A facing for the front cover of a bench instrument, round the opening where plates come out. Positions are (x, z) in mm from the centre plane and the bench. The cover's face is flat up to z 905, and its top is at z 915. Its opening is 202 x 95 mm with 8 mm corners, centred at (0, 304.5); carriers pass through and need all of it. Just outside, a plate gripper turns over with its back edge 7 mm in front of the cover's face, and must not touch. A control pod of 106 x 232 mm, with 20 mm corners, stands on the cover at (170, 546). Air slots must stay free: their inner edges are at x ±207 and z 197, joined by bends of 51 mm radius about (±156.5, 247.5). Hands often brush the edges. No load but its own weight; 150 a year, used indoors.

The gripper sets the thickness. It passes 7 mm in front of the cover, so a 4 mm sheet on 0.1 mm of tape leaves it 2.9 mm. The part is routed from blue ABS V0 sheet; a flat outline needs no tool at 150 a year.

It is 362 mm wide and runs from z 221 to 913. The lower corners have a 22 mm radius, which keeps a band of about 25 mm to the air slots all the way round. A square corner would come within 15 mm of the bend. The top 7 mm or so stands free over the cover's rounded edge.

The opening repeats the cover's 202 x 95 mm with 8 mm corners, so it takes nothing from the carriers. The pod overhangs the right edge, so its place is an open notch with 1 mm of gap round the pod. All front edges, inside and outside, have a 1.5 mm bevel, because hands brush them.

CAD program (build123d, mm):

```python
"""Fascia, drawn lying on its back: X is the brief's x, Y is the brief's z (height above the bench), and Z runs from the taped back at 0 to the front."""

from build123d import *

FASCIA_W = 362
FASCIA_T = 4
FASCIA_R = 22
FASCIA_Z = (221, 913)
BEVEL = 1.5
OPENING, OPENING_R, OPENING_Z = (202, 95), 8, 304.5
POD = (106, 232, 22)
POD_R = 20
POD_AT = (170, 546)
CUT = Mode.SUBTRACT

with BuildPart() as p:
    with BuildSketch() as outline:
        with Locations((0, sum(FASCIA_Z) / 2)):
            Rectangle(FASCIA_W, FASCIA_Z[1] - FASCIA_Z[0])
        fillet(outline.vertices().group_by(Axis.Y)[0], FASCIA_R)
        with Locations(POD_AT):
            RectangleRounded(POD[0] + 2, POD[1] + 2, POD_R + 1, mode=CUT)
        with Locations((0, OPENING_Z)):
            RectangleRounded(*OPENING, OPENING_R, mode=CUT)
    extrude(amount=FASCIA_T)
    chamfer(p.edges().group_by(Axis.Z)[-1], BEVEL)

result = p.part
```
